- Fixes a hanging nozzle stem to the flat underside of a drone's arm fitting.
- Datum: on that flat face, midway between its four threads; z points down along the stem.
- Four M4 threads in the face, at x = ±20 and y = ±5.5.
- Stem: aluminium tube, 20 mm outside, with an M4 cross bolt along y, 11 mm from its upper end.
- It carries about 0.3 kg of stem, bracket and nozzles. One nozzle hangs 205 mm off the stem's axis along x, under constant rotor vibration.
- Wet with crop chemicals; knocked by crop and by people.
- The stem must come off for replacement.
- Six on every aircraft: 1,800 a year.

At 1,800 a year with light loads, a moulding in glass-filled nylon beats a machined block on cost and weight. It also doesn't corrode against the aluminium stem.

A flange 50 x 30 x 4 mm spreads the load over the four screws, whose wide spacing along x resists the pull of the offset nozzle. A 25 mm socket rises from it to 28 mm, so the stem sits 24 mm deep and butts on the flange. The cross bolt is then at z = 15, and stops the stem from turning or dropping.

The tool parts at the flange. The bore is 20.1 mm at the bottom and opens by 0.44 mm toward the mouth as draft, so the stem is snug where it ends. A 1.2 mm fillet eases the corner between socket and flange. The cross hole is drilled, which saves a slide.

The part in CadQuery (millimetres):

```python
"""Stem foot. The flange lies on z = 0; the stem comes from +z."""

import cadquery as cq

CLEAR = {3: 3.4, 4: 4.5, 5: 5.5, 6: 6.6, 8: 8.4}  # clearance holes
LEAD_IN = 0.5
STEM_D = 20
STEM_BOLT = 11
RUNNING = 0.1
FOOT, FOOT_D, FOOT_H = (50, 30, 4), 25, 28
FOOT_SCREWS = [(20, 5.5), (-20, 5.5), (20, -5.5), (-20, -5.5)]

long, wide, thick = FOOT
r, seat = FOOT_D / 2, (STEM_D + RUNNING) / 2

flange = (
    cq.Workplane("XY")
    .placeSketch(cq.Sketch().rect(long, wide).vertices().fillet(6))
    .extrude(thick, taper=1)
)
socket = (
    cq.Workplane("XZ")
    .polyline([
        (seat, thick),
        (r + 0.1, thick),
        (r - 0.14, FOOT_H),
        (seat + 0.22 + LEAD_IN, FOOT_H),
        (seat + 0.22, FOOT_H - LEAD_IN),
    ])
    .close()
    .revolve(360, (0, 0, 0), (0, 1, 0))
)
screw_holes = cq.Workplane("XY").pushPoints(FOOT_SCREWS).circle(CLEAR[4] / 2).extrude(thick)
bolt_hole = (
    cq.Workplane("XZ", origin=(0, 0, thick + STEM_BOLT))
    .circle(CLEAR[4] / 2)
    .extrude(r + 0.1, both=True)
)

result = (
    flange.union(socket)
    .edges(cq.selectors.RadiusNthSelector(-1))
    .fillet(1.2)
    .cut(screw_holes)
    .cut(bolt_hole)
)
```
